Two rubber bands under a toy aircraft's plate hold its battery, and they tend to creep down the pins they are looped round. Stop them.

Measured from the plate's underside, the bands fill the first 2.6 mm of each pin. The pin is 2.0 mm in diameter and has a groove, 1.7 mm in diameter, from 2.6 to 5.1 mm down, whose ends slope at 45°. Its free end has a small lead-in and lies 20.4 mm down. The bands push away from the plate with 1.6 N on each pin. The nearest neighbour leaves a free radius of 5.8 mm round the pin.

Fitting is by fingers, from the free end, and it should come off again. There are four pins to an aircraft, which makes 200,000 a year.

The part has to pass a 2.0 mm tail and then sit tight on 1.7 mm, so it must stretch. I make it a plain ring of TPE, injection moulded, parted at half height, with a pin in the core for the bore.

The bore is 1.6 mm. Going up the tail it stretches by 2.0 / 1.6, or 25%, which fingers can manage; in the groove it still grips with 0.1 mm. The groove's lower shoulder then carries the 1.6 N.

A height of 2.5 mm matches the groove. The bore's 0.3 mm chamfers are deeper than the 0.15 mm shoulders, so the ring settles by about 0.15 mm under the bands, until its lower chamfer bears on the slope. The outside is 4.5 mm, so the ring reaches 1.25 mm beyond the pin, rounded edge included, under bands 1.3 mm thick.

Both ends of the bore are chamfered by 0.3 mm and the outer edges are rounded, so it goes on either way up.

The model, in build123d:

```python
"""Band keeper. z = 0 is the face that the bands lie on."""

from build123d import *

SMALL_LEAD_IN = 0.3
KEEPER_D = 4.5
KEEPER_H = 2.5
KEEPER_BORE = 1.6

with BuildPart() as keeper:
    with BuildSketch(Plane.XZ) as half:
        with Locations((KEEPER_BORE / 2, 0)):
            Rectangle((KEEPER_D - KEEPER_BORE) / 2, KEEPER_H, align=(Align.MIN, Align.MAX))
        fillet(half.vertices().group_by(Axis.X)[-1], KEEPER_H / 4)
        chamfer(half.vertices().group_by(Axis.X)[0], SMALL_LEAD_IN)
    revolve(axis=Axis.Z)

result = keeper.part
```
